At each end of a seat riser something must close the top frame and carry the armrest hoop. The product has six such ends, 720 a year.

Take x outward from the ends of the two long seat angles, which are 38.1 deep, and y back from the riser's front face. The riser is 420 deep, under a 1.9 folded cover whose top ends at x = 9.5 and needs support there. The end panel's inner face is at x = 53.

The hoop is 31.75 tube, with feet at x = 33.5 and y = 29 and 391, welded all round. Posts 31.75 square stand below at x = 19, y = 29 and 380. Each foot brings down 500 N, and riders will also push the hoop sideways. All tops are level. It is indoor work, painted after welding.

An angle does all three jobs: its upright leg closes the seat angles' ends, and its flat leg points outward under the hoop and the cover's edge. It is S235, 50.8 x 50.8 x 3.2, sawn square and welded in, with no holes.

The hoop's outer edge lies at x = 49.4, so the flat leg has to be about 50 wide. At 50.8 it leaves 1.4 outside the tube for the weld, which is tight, and 2 to the end panel.

The length is 411, which keeps 2.5 clear of the cover's front and back sheets.

The posts fit into the angle's corner, against the upright leg, once their top edge there is bevelled: a rolled angle has a root radius of about 6, which the model leaves out. A foot's centre then stands over its post, and the 500 N goes straight down. The outer 14 of each foot rests on the 3.2 leg alone, and so does the back 11 of the rear foot, so the sideways push needs a test.

The model, in OpenSCAD:

```openscad
/*
End bearer.

It lies along X about its middle, which is the brief's y, with its heel on the axis.
The leg toward +Z is the flat one, which points outward; the leg toward +Y hangs down.
HOLES lists holes of the product's other parts; this one has none.
*/

$fn = 96;

GA14 = 1.9;
RISER_D = 420;
END_BEARER = 50.8;
BEARER_T = 3.2;
PACKER_T = 2.5;
BEARER_Y = GA14 + PACKER_T;  // heel of the angle that the seats are screwed to

END_BEARER_L = RISER_D - 2 * BEARER_Y;

module angle_bar(length, leg_w, t) {
    rotate([90, 0, 90])
        linear_extrude(height = length, center = true)
            polygon([[0, 0], [leg_w, 0], [leg_w, t], [t, t], [t, leg_w], [0, leg_w]]);
}

angle_bar(END_BEARER_L, END_BEARER, BEARER_T);
```
